We need the part that holds down the upper ball bearing of a vacuum pump's 60,000 rpm spindle. Heights are from the top of the bearing, which is level with the floor of a 44.1 mm recess in the pump's base.
- Bearing 8 x 22 x 7 mm. Touch only its outer ring, outside 18.5 mm; the inner ring turns.
- The spindle's preload, less its weight, pushes the bearing up with an estimated 31 N at most.
- Three M3 threads in the recess's floor, on a 36 mm circle; screw heads 5.5 mm across.
- A washer 11.5 mm across turns with the shaft and passes through. It can shift 0.07 mm sideways.
- Above it, from 3 mm up, turns a cup 28 mm across.
- Nitrogen purge gas flows up through the bearing and must keep exhaust gas off its grease.
- Fore-vacuum. Yearly need: 1,500.

This is a bearing cap and a gas restrictor in one: a flat disc of 304 stainless, turned, with three drilled holes. Stainless needs no plating in the vacuum.

The 12.1 mm bore leaves 0.3 mm round the washer for the purge gas, whose flow there keeps the exhaust gas out. The disc is 44 mm across, so the recess centres it within 0.05 mm. With the washer shifted by 0.07 mm, 0.3 - 0.05 - 0.07 = 0.18 mm remains, before tilt and tolerances.

Underneath, a recess 18.5 mm wide and 0.5 mm deep keeps the disc off the turning inner ring and lets the gas reach the gap. The face outside it bears on the outer ring: 31 N on π/4 x (22² - 18.5²) = 111 mm² is 0.3 N/mm².

A thickness of 2 mm leaves 1 mm under the spinning cup. The screw heads stand beside the cup, (36 - 5.5 - 28)/2 = 1.25 mm clear.

The part in FreeCAD (millimetres):

```python
"""Retainer. All purge gas leaves by the narrow gap round the setting washer, which keeps the exhaust off the bearings."""

import math

import FreeCAD as App
import Part
from FreeCAD import Vector

EDGE = 0.3
LIP_D = 18.5
COLLAR_D = 11.5
RETAINER_D = 44
RETAINER_PCD = 36
RETAINER_T = 2
RETAINER_BORE, RETAINER_RECESS = COLLAR_D + 0.6, 0.5
SMALL_HOLE = 3.4
HUB_SCREWS = 3


def circle(pcd, count):
    angles = [2 * math.pi * i / count for i in range(count)]
    return [Vector(pcd / 2 * math.cos(a), pcd / 2 * math.sin(a), 0) for a in angles]


retainer = Part.makeCylinder(RETAINER_D / 2, RETAINER_T)
retainer = retainer.makeChamfer(EDGE, [e for e in retainer.Edges if isinstance(e.Curve, Part.Circle)])

retainer = retainer.cut(Part.makeCylinder(RETAINER_BORE / 2, RETAINER_T))
retainer = retainer.cut(Part.makeCylinder(LIP_D / 2, RETAINER_RECESS))
for p in circle(RETAINER_PCD, HUB_SCREWS):
    retainer = retainer.cut(Part.makeCylinder(SMALL_HOLE / 2, RETAINER_T, p))

result = retainer
Part.show(result)
```
